- Two posts stiffen the rear corners of a shaker's sheet-metal cabinet and give its removable panels something to screw to. 800 a year.
- Datum: the corner between the side wall's inner face and the back panel's inner face; heights from the cabinet floor.
- Side wall: 1.52 mm sheet. At the right rear only a strip 32 mm wide is left of it, behind the side panel's opening.
- Side panel, right only: its rear edge lies 30 mm in front of the corner. One M4 screw, 37 mm in front of the corner and 286 mm up.
- Back panel: one M4 screw at each side, 19 mm from the corner and 286 mm up.
- A hook on the side panel stands 46 mm in front of the corner.
- The hinge bar above starts at 607 mm.
- The machine shakes at up to 7 Hz.

A strip of 1.52 mm sheet, 32 mm wide and standing alone, would flex each time a panel is screwed on. An angle welded into the corner stiffens it, and its two legs are the seats that the panels need.

The post is cut by laser and bent once from 3.04 mm DC01 sheet, which gives an M4 thread about four turns, enough for a panel screw. The side leg is 44 mm: that leaves 7 mm beyond the screw's centre and still clears the panel's hook by 2.4 mm. The back leg is 30 mm, with 11 mm beyond its screw's centre.

Both threads sit at mid-height. The post is therefore 572 mm long, twice the screws' height, and the same piece turned upside down fits the other corner. On the left its side thread is simply unused. It stands on the cabinet floor, is welded to floor and wall, and is powder-coated with them.

CAD program (CadQuery, mm):

```python
"""Corner post. An angle with its heel on the z axis. It stiffens a rear corner, and seats the back panel and the side (service) panel.

Drawn as the right-hand post: -x points into the cabinet, -y to the front. z = 0 is at mid-height, 286 above the cabinet floor."""

import cadquery as cq

THICK = 3.04
THICK_R = 3.5
HALF_D = 370
BOTTOM = 295
BAY_Z, BACK_Y = BOTTOM + THICK, HALF_D - THICK
SERVICE_Y = (-328, 338)
SERVICE_SCREW_Z = 584
PANEL_EDGE = 8
POST = (44, 30)
POST_HOLE = 19
POST_H = 2 * (SERVICE_SCREW_Z - BAY_Z)

SERVICE_SCREWS = [(SERVICE_Y[0] + PANEL_EDGE, SERVICE_SCREW_Z), (SERVICE_Y[1] - PANEL_EDGE, SERVICE_SCREW_Z)]

post = (
    cq.Workplane("XY")
    .polyline([
        (0, 0),
        (0, -POST[0]),
        (-THICK, -POST[0]),
        (-THICK, -THICK),
        (-POST[1], -THICK),
        (-POST[1], 0),
    ])
    .close()
    .extrude(POST_H / 2, both=True)
)
post = post.edges("|Z").edges(cq.selectors.NearestToPointSelector((-THICK, -THICK, 0))).fillet(THICK_R)
post = post.edges("|Z").edges(cq.selectors.NearestToPointSelector((0, 0, 0))).fillet(THICK_R + THICK)

side_hole = cq.Workplane("YZ").center(SERVICE_SCREWS[1][0] - BACK_Y, 0).circle(2).extrude(-THICK)
back_hole = cq.Workplane("XZ").center(-POST_HOLE, 0).circle(2).extrude(THICK)

result = post.cut(side_hole).cut(back_hole)
```
